Behind the sloping face of a cat-shaped fighting robot, something must carry the two eyes and close the windows round them. Dimensions are (across, up the slope) from the middle of the face's lower edge.

- The face's flat rear side has two windows, 5.5 to 63 either side of the middle and 25.5 to 92.5 up.
- Holes for 2.2 mm tapping screws wait at (±40, 96.5) and (0, 62).
- Each eye is a 42 mm disc centred at (±39.5, 65.5), held by one M2.5 screw and nut at (40.8, 74.5) and (-38.2, 74.5).
- A hand reaches the weapon lock through the left window, so leave the windows open below 45.
- Side walls stand at ±70; the lid limits it to 109 up.
- The weapon motor's plate lies close behind the face, up to 37 either side of the middle; anything thin on the face's rear side must end above 50 there.
- It meets splinters and knocks. Weight is critical. Two a year.

A flat sheet does all of this, so I rout it from 1.5 mm phenolic laminate: light, stiff enough behind a thick face, and needing no tooling.

It is 138 mm wide, which leaves 1 mm to each wall, and runs from 51 to 101 mm up the slope. The top edge covers the windows with 8.5 mm to spare and stays under the lid. The lower edge stops at 51, just clear of the motor's plate, so the eyes hang a little below it and the bottom of each window stays open for the lock.

Three 2.4 mm holes take the tapping screws, two high and one between the eyes, so the sheet can't rock. Two 2.9 mm holes take the eye screws. They aren't symmetrical, because both eyes are the same piece with its screw 1.3 mm off centre.

CAD program (CadQuery, mm):

```python
"""Eye backing."""

import cadquery as cq

SIDES = (1, -1)  # left, right
CLEAR_M2 = 2.4
CLEAR_M25 = 2.9
SHEET_CORNER = 1.5
BACKING_T, BACKING_X, BACKING_S = 1.5, 69, (51, 101)
BACKING_SCREWS = [(-40, 96.5), (40, 96.5), (0, 62)]
EYE_X = 39.5
EYE_S = 65.5
EYE_SCREW = (1.3, 9)
EYE_SCREWS = [(s * EYE_X + EYE_SCREW[0], EYE_S + EYE_SCREW[1]) for s in SIDES]

backing = (
    cq.Workplane("XY")
    .center(0, sum(BACKING_S) / 2)
    .rect(2 * BACKING_X, BACKING_S[1] - BACKING_S[0])
    .extrude(BACKING_T)
    .edges("|Z")
    .fillet(SHEET_CORNER)
)
screw_holes = (
    cq.Workplane("XY")
    .pushPoints(BACKING_SCREWS)
    .circle(CLEAR_M2 / 2)
    .extrude(BACKING_T)
)
eye_holes = (
    cq.Workplane("XY")
    .pushPoints(EYE_SCREWS)
    .circle(CLEAR_M25 / 2)
    .extrude(BACKING_T)
)

result = backing.cut(screw_holes).cut(eye_holes)
```
